Goods that lean back on a stacker's forks rest against a steel frame, which stands on two of these uprights and must come off for repair. Each is fixed to the outer face of a 20 mm thick ear on the fork carriage. From the ear's lower front corner, the ear runs 186 mm up and at least 44 mm back. The frame's lower bar, 40 mm deep fore and aft, has its underside 350 mm up and its middle 22 mm back. From 5 mm inside the ear's outer face outward, this bar bends upward, with a radius of 59 mm on its underside. In the hardest braking the load pushes rearward with 0.8 kN on each upright, 524 mm up. 400 a year.

The push acts fore and aft, so a flat bar is set with its 40 mm depth in that direction. That also matches the frame's bar, to which it is welded on top. The bar's bend has risen 0.2 mm at the upright's inner face and 2.5 mm at its outer face, so the weld fills a gap of up to 2.3 mm on the outside. S235 of 40 x 12, sawn to 350.2 mm and drilled, needs nothing else.

Two M10 screws through 11 mm holes hold it to the ear, 22 and 156 mm above its lower end. The wide spacing keeps their forces low, and the frame comes off with four screws in all.

The worst section is at the upper hole: 800 N x 368 mm = 294 Nm, over 3,130 mm³, is 94 MPa. S235 yields at 235. The same bar laid flat would have less than a third of the strength.

The part in FreeCAD (millimetres):

```python
"""Backrest leg. x points back and y up; the ear's lower front corner is at x = -74, y = 300."""

import FreeCAD as App
import Part
from FreeCAD import Vector

BACKREST_X = -52
BACKREST_Z = (650, 997)
FLAT = (40, 8)
LEG_T = 12
LEG_FOOT = 300
CLEARANCE = {3: 3.4, 4: 4.5, 5: 5.5, 6: 6.6, 8: 9, 10: 11, 12: 13.5, 16: 17.5, 20: 22}

leg = Part.makeBox(FLAT[0], BACKREST_Z[0] + 0.2 - LEG_FOOT, LEG_T, Vector(BACKREST_X - FLAT[0] / 2, LEG_FOOT, 0))
for y in (322, 456):
    leg = leg.cut(Part.makeCylinder(CLEARANCE[10] / 2, LEG_T + 2, Vector(BACKREST_X, y, -1)))

result = leg
Part.show(result)
```
